Hang a portion cutter under a tray and hold the pack's nozzle true to it. Origin: nozzle axis, at the tray's underside; x right, y rearward, depths downward.

- Tray: M4 threads at x ±73, y -26 and 24.
- Nozzle: slides in from the front and must snap home by hand. Neck 17 mm across, between 25 mm flanges at depths 77.9 and 80.1.
- Cutter block: stands on top, M4 threads at (14, 35) and (33, 35); its 6 mm shaft passes down at (0, 35).
- Guard: 102 mm wide, y -28 to 47, bears from below. Its M4 screws at (39, -18) and (-18, 37) need threaded posts.
- Sensor seat: on top, M3 screws at (-51, 26.5) and (-51, -29.5). These need threaded posts too, flush below, where the guard bears. Two beams pass down at (-31, ±5.5), leaning 19°. The sensor board reaches x -59.
- Load: 150 N upward on the guard at (33, 0).
- Damp, washed; 300 a year.

The floor has to sit 78 to 80 mm under the tray, between the nozzle's flanges. One bent sheet does this: a hat section of 2 mm stainless 304, with two legs and two outward tabs for the tray's screws. It is laser-cut, so the fork and the floor's holes come from one cut and keep their places to each other.

The fork is 17.2 mm across, 0.1 mm clear all round. Its throat is 16.4 mm, which holds the neck back by 0.3 mm a side, and opens to 28 mm at the front to guide the nozzle in.

The legs stand 124 mm apart inside, clear of the sensor board. The floor runs on behind them to y 49, so that the guard's rear wall bears on it too. Posts for the guard are pressed into 7.1 mm holes, those for the sensor seat into 4.2 mm holes, and a slot of 23 x 12 mm passes the beams.

With 150 N at x 33, the far leg carries 36 N. At the weakest section, through fork and shaft hole, that gives 36 x 63 / (30 x 2² / 6), about 110 MPa.

The part in CadQuery (millimetres):

```python
"""Cutter deck. A hat section that hangs from the tray. It carries the cutter, and the nozzle snaps into its fork from the front, with a flange on either side of the sheet.
The origin lies on the nozzle's axis, 270 below the tray's underside, and z points up."""

import math
import cadquery as cq

FRAME = 2
CLEAR = {3: 3.4, 4: 4.5, 5: 5.5, 6: 6.6}  # holes for screws
CLINCH = {3: (4.2, 6.3, 1.5), 4: (5.4, 7.9, 2), 5: (6.4, 8.7, 2), 6: (8.7, 11, 4)}  # self-clinching nuts: hole, body, height
TRAY_Z = 270
NOZZLE_D = 17
NOZZLE_WAY = 28
FORK_PLAY, FORK_CATCH = 0.1, 0.3  # round the nozzle in the deck's fork, and by how much each side of the throat holds it back
PIVOT_Y = 35
DECK_Z, DECK_T, DECK_HALF, DECK_YS = 190, FRAME, 62, (-36, 34, 49)  # front, end of the legs, rear
DECK_SCREWS = [(side * (DECK_HALF + 11), y) for side in (1, -1) for y in (-26, 24)]
BLOCK_SCREW_XS = (14, 33)
GUARD = (102, 75, 8)
GUARD_SCREWS = [(39, -18), (-18, 37)]
GUARD_POST = (7.1, 20)
BREAD_Z, EYE_TILT, EYE_RANGE = 100, 19, 113  # bread sensor and red lamp look aslant at the outlet's axis, where the bread is held
EYE_BOARD_HOLES = [(-8, 18), (-8, -18)]
EYES = [(8, -7), (9, 4)]
EYE_WINDOW = (23, 12)
EYE_SEAT_PITCH = 56
BOARD_T = 1.6


def mirrored(*half):
    """The corners of a right half, followed by those of the left."""
    return [*half, *[(-x, y) for x, y in half[::-1]]]


EYE_MIDDLE = [sum(c) / 2 for c in zip(*EYES)]
tilt = math.radians(EYE_TILT)
EYE_HOLE_X = (EYE_BOARD_HOLES[0][0] - EYE_MIDDLE[0]) * math.cos(tilt) - (EYE_RANGE + BOARD_T) * math.sin(tilt)
EYE_SEAT_AT = (round(EYE_HOLE_X + 2), EYE_MIDDLE[1])
EYE_SEAT_SCREWS = [(EYE_SEAT_AT[0], EYE_SEAT_AT[1] + side * EYE_SEAT_PITCH / 2) for side in (1, -1)]
EYE_WINDOW_X = round((BREAD_Z - DECK_Z) * math.tan(tilt))

front, legs, rear = DECK_YS
throat = NOZZLE_D / 2 - FORK_CATCH
edge = DECK_SCREWS[0][0] + 8
inside, outside = DECK_HALF, DECK_HALF + DECK_T
inner_bends = [(inside, DECK_Z + DECK_T), (outside, TRAY_Z - DECK_T)]
outer_bends = [(outside, DECK_Z), (inside, TRAY_Z)]


def along(bends):
    """Picks the edges that run along these bends, on both sides."""
    return lambda e: any(math.hypot(abs(e.Center().x) - x, e.Center().z - z) < 0.01 for x, z in bends)


hat = (
    cq.Workplane("XZ", origin=(0, legs, 0))
    .polyline(mirrored(
        (inside, DECK_Z + DECK_T), (inside, TRAY_Z), (edge, TRAY_Z),
        (edge, TRAY_Z - DECK_T), (outside, TRAY_Z - DECK_T), (outside, DECK_Z),
    ))
    .close()
    .extrude(legs - front)
)
hat = hat.edges("|Y").filter(along(inner_bends)).fillet(DECK_T)
hat = hat.edges("|Y").filter(along(outer_bends)).fillet(2 * DECK_T)

plate = (
    cq.Workplane("XY", origin=(0, 0, DECK_Z))
    .box(GUARD[0] + 6, rear, DECK_T, centered=(True, False, False))
    .edges("|Z and >Y")
    .fillet(6)
)

deck = (
    hat.union(plate)
    .copyWorkplane(cq.Workplane("XY", origin=(0, 0, DECK_Z)))
    .circle(NOZZLE_D / 2 + FORK_PLAY)
    .cutBlind(DECK_T)
    .polyline(mirrored((throat, 0), (throat, -4), (NOZZLE_WAY / 2, front)))
    .close()
    .cutBlind(DECK_T)
    .pushPoints([(EYE_WINDOW_X, 0)])
    .slot2D(*EYE_WINDOW, 90)
    .cutBlind(DECK_T)
)
for d, places in ((10, [(0, PIVOT_Y)]), (GUARD_POST[0], GUARD_SCREWS), (CLINCH[3][0], EYE_SEAT_SCREWS), (CLEAR[4], [(x, PIVOT_Y) for x in BLOCK_SCREW_XS])):
    deck = deck.pushPoints(places).circle(d / 2).cutBlind(DECK_T)
deck = (
    deck.copyWorkplane(cq.Workplane("XY", origin=(0, 0, TRAY_Z)))
    .pushPoints(DECK_SCREWS)
    .hole(CLEAR[4], DECK_T)
)

result = deck
```
